Fitters reach the steering gears and the brake release of a driverless truck through two openings in its front wall. They need a removable cover.

Requirements, with heights from the floor and widths from the truck's centreline:
- Openings: both reach 160 mm to each side; one runs from 250 to 326 high, the other from 385 to 625.
- Six M5 threads in the wall, 177 mm to each side, at heights 239, 441 and 643.
- The same screws hold a flat steel frame, 4 mm thick, over the cover's border. The frame's inner edge is 166 mm to each side, and at heights 250 and 632.
- The flat panel behind ends 204 mm to each side and at 659; a sensor hood begins below 214.
- Indoor dust and the odd knock; no other load.
- 300 a year, off and on again with one hand tool.

One cover over both openings saves a second set of screws, and the wall between the openings backs it up. I make it a flat sheet, 376 by 426 mm, from height 228 to 654. It overlaps the openings by 28 mm at the sides, 22 below and 29 above, and stays inside the panel.

The 4 mm frame clamps the border all round, so the sheet needs no folded edge. DC01, 2 mm thick, is stiff enough against a knock. It is laser-cut and powder coated, with no tool to pay for.

The six holes are 5.5 mm for M5, which lets cover, frame and wall find each other. Their centres are 11 mm from the edges. The corners have a radius of 12, so a fitter who carries the sheet doesn't meet a point.

CAD program (CadQuery, mm):

```python
"""Hatch."""

import cadquery as cq

SIDES = (-1, 1)
CLEAR = {3: 3.4, 4: 4.5, 5: 5.5, 6: 6.6, 8: 9, 10: 11, 12: 13.5}  # ISO 273 clearance holes
SKIN = 2
HATCH_HALF = 188
HATCH_Z = (228, 654)
FRAME_W = 22
HATCH_SCREWS = [(s * (HATCH_HALF - FRAME_W / 2), z) for s in SIDES for z in (239, 441, 643)]

result = (
    cq.Workplane("XY")
    .center(0, sum(HATCH_Z) / 2)
    .rect(2 * HATCH_HALF, HATCH_Z[1] - HATCH_Z[0])
    .extrude(SKIN)
    .edges("|Z")
    .fillet(12)
    .cut(cq.Workplane("XY").pushPoints(HATCH_SCREWS).circle(CLEAR[5] / 2).extrude(SKIN))
)
```
